Antennas and thruster arms are clamped to a satellite's body for launch by powered bolts. We need the piece on the folded part into which such a bolt screws.

Take the lock's seat as z = 0. The seat is a flat titanium face, 40 mm across. The bolt is M10 × 1.5 with a 1.5 mm chamfer at its tip; it comes through the seat's middle and reaches z = 25 mm. The folded part's flat face lies at z = 30 mm. On most it is weldable 6061 aluminium, and on one it is a PPSU collar.

The bolt pulls with 12 kN and draws the piece onto the seat. A folded part may arrive up to 5 mm off the bolt's axis, and the bolt must still find its way in. It is opened and closed several times on the ground, then once in vacuum. Fourteen a year.

The piece must catch a bolt that arrives 5 mm off, hold 12 kN and join to aluminium. I turn it from 6061-T6 bar, 40 mm in diameter to match the seat and 30 mm long to fill the gap. It welds to the aluminium parts and is glued to the plastic one.

A countersink narrows from 22 to 10 mm over 6 mm. The bolt's tip is about 7 mm across, so it is caught up to 7.5 mm off.

The thread ends 27.5 mm deep, past the bolt's reach; an 8.5 mm hole runs on through the rest. Between the countersink and the bolt's chamfer about 17.5 mm of thread engages: 12,000 / (π × 10 × 17.5) = 22 MPa in shear, which aluminium carries without a steel insert.

The seat face is a ring of 39/22 mm, after a 0.5 mm chamfer on its edge. Its 814 mm² see 15 MPa.

Bare aluminium can gall or cold-weld to the steel bolt and the titanium seat, and the piece might then fail to let go in vacuum. So the thread, countersink and seat face get a bonded dry film of molybdenum disulphide, about 0.01 mm thick; paint stays off them. The film goes on after welding, or before gluing, and is of a kind that cures in air, since a thruster arm is long for an oven.

On the thread's flanks the film takes four times its thickness, 0.04 mm, off the pitch diameter. A usual 6H thread may leave a 6g bolt only 0.032 mm, so I tap to 6G: that leaves at least 0.064 mm bare and 0.024 mm with the film.

The model, in build123d:

```python
"""Lock nut."""

from build123d import *

LOCK_D = 40
LOCK_SINK_D = 22
LOCK_BOLT = 10
LOCK_NUT_L = 30
LOCK_NUT_THREAD = 27.5
PITCH = {3: 0.5, 4: 0.7, 5: 0.8, 6: 1.0, 8: 1.25, 10: 1.5}
DOWN = (Align.CENTER, Align.CENTER, Align.MAX)
FLIP = Rot(180, 0, 0)


def drill(places, d, depth):
    """Holes that run down from their places."""
    with Locations(*places):
        Cylinder(d / 2, depth, align=DOWN, mode=Mode.SUBTRACT)


def half_section(*corners, chamfers=(), size=0.5):
    """The section of a round piece from (diameter, z) corners; those listed under chamfers are broken."""
    with BuildSketch() as section:
        Polygon(*[(d / 2, z) for d, z in corners], align=None)
        for k in chamfers:
            chamfer(section.vertices().sort_by_distance((corners[k][0] / 2, corners[k][1], 0))[0], size)
    return Plane.XZ * section.sketch


def countersink(place):
    """It leads the bolt in."""
    with Locations(place):
        Cone(LOCK_SINK_D / 2 - 6, LOCK_SINK_D / 2, 6, align=DOWN, mode=Mode.SUBTRACT)


core = LOCK_BOLT - PITCH[LOCK_BOLT]
with BuildPart() as nut:
    revolve(half_section((core, 0), (LOCK_D, 0), (LOCK_D, LOCK_NUT_L), (core, LOCK_NUT_L), chamfers=(1,)), Axis.Z)
    # Tapped to 6G, to leave room for the dry film on thread, countersink and seat face
    drill([FLIP], LOCK_BOLT, LOCK_NUT_THREAD)
    countersink(FLIP)

result = nut.part
```
